A liquid handler's Z arm slides up and down in a dovetail, and this jaw clamps it at the chosen height. Users turn one M4 cap screw from the front with a 3 mm key, at 1,200 N mm, which pulls with about 1,500 N. The arm must not slip when piercing pushes it up with 44 N.

Seen from above, x runs from the carriage's flat bed toward the Z arm, y forward from the dovetail's centre plane. The Z arm's side is at x 10.5. Its dovetail is 12 mm wide there and widens at 60° to 15.5 mm at x 7.5. The carriage offers a ledge at y 9.5, from x 0 to 1.5. Its M4 thread starts at y 6, x 4, halfway up its height of 42 mm; the screw is 25 mm long and needs 9 mm in the thread.

Loosened by one turn, the jaw must free the arm. Wiped with ethanol. 400 pieces a year.

The jaw works as a small lever. Its heel rests on the carriage's ledge, the screw pulls 2.5 mm from the ledge's edge, and the sloping nose presses on the dovetail. As the jaw rocks in, the nose bears first at its tip, 8.9 mm from the pivot, and the dovetail gets 1,500 x 2.5 / 8.9, or about 420 N. Friction on two flanks then holds 2 x 0.15 x 420 = 126 N, nearly three times the piercing force. If the jaw lay flat against the carriage beside the screw, the dovetail would get little of the pull.

It is milled from 6061, with its section cut on end in one pass round. The inside corner between heel and nose has a radius of 7.5 mm, so a stout cutter can reach down the 36 mm height. The curve ends before the dovetail's flank begins.

The jaw is 10 mm wide, which leaves 0.5 mm to the Z arm's side, so that only the flank touches. From the screw's head to the thread is 16 mm, and the hole is 4.5 mm, loose enough for the jaw to rock.

The part in FreeCAD (millimetres):

```python
"""Clamp jaw. The carriage's bed is at x 6; y runs to the rear from the dovetail's centre plane, and z up from half the jaw's height."""

import math

import FreeCAD as App
import Part
from FreeCAD import Vector

CLEARANCE = {3: 3.4, 4: 4.5, 5: 5.5}
DOVETAIL_ROOT, DOVETAIL_HALF, DOVETAIL_ANGLE = 16.5, 6, 60
JAW_BED, JAW_FRONT, JAW_H, CLAMP_X = 6, -22, 36, 10
JAW_NOSE = DOVETAIL_ROOT - 0.5
JAW_KNEE = 10.5
JAW_KNEE_R = 7.5


def flank(x):
    """Half the dovetail's width at x."""
    return DOVETAIL_HALF + (DOVETAIL_ROOT - x) / math.tan(math.radians(DOVETAIL_ANGLE))


# The knee's arc is tangent to the heel's face on the ledge and to the nose's face on the dovetail's flank
bottom = -JAW_H / 2
knee_y = -flank(JAW_KNEE)
bend = math.radians(90 - DOVETAIL_ANGLE)
tangent = JAW_KNEE_R * math.tan(bend / 2)
center = Vector(JAW_KNEE - tangent, knee_y + JAW_KNEE_R, bottom)
arc_start, arc_middle, arc_end = [
    center + Vector(math.sin(a), -math.cos(a), 0) * JAW_KNEE_R for a in (0, bend / 2, bend)
]

outline = Part.makePolygon([
    arc_start,
    Vector(JAW_BED, knee_y, bottom),
    Vector(JAW_BED, JAW_FRONT, bottom),
    Vector(JAW_NOSE, JAW_FRONT, bottom),
    Vector(JAW_NOSE, -flank(JAW_NOSE), bottom),
    arc_end,
])
knee = Part.Arc(arc_end, arc_middle, arc_start).toShape()
section = Part.Face(Part.Wire(outline.Edges + [knee]))
jaw = section.extrude(Vector(0, 0, JAW_H))

# Clamp screw
hole = Part.makeCylinder(CLEARANCE[4] / 2, -DOVETAIL_HALF - JAW_FRONT, Vector(CLAMP_X, JAW_FRONT, 0), Vector(0, 1, 0))
jaw = jaw.cut(hole)

result = jaw
Part.show(result)
```
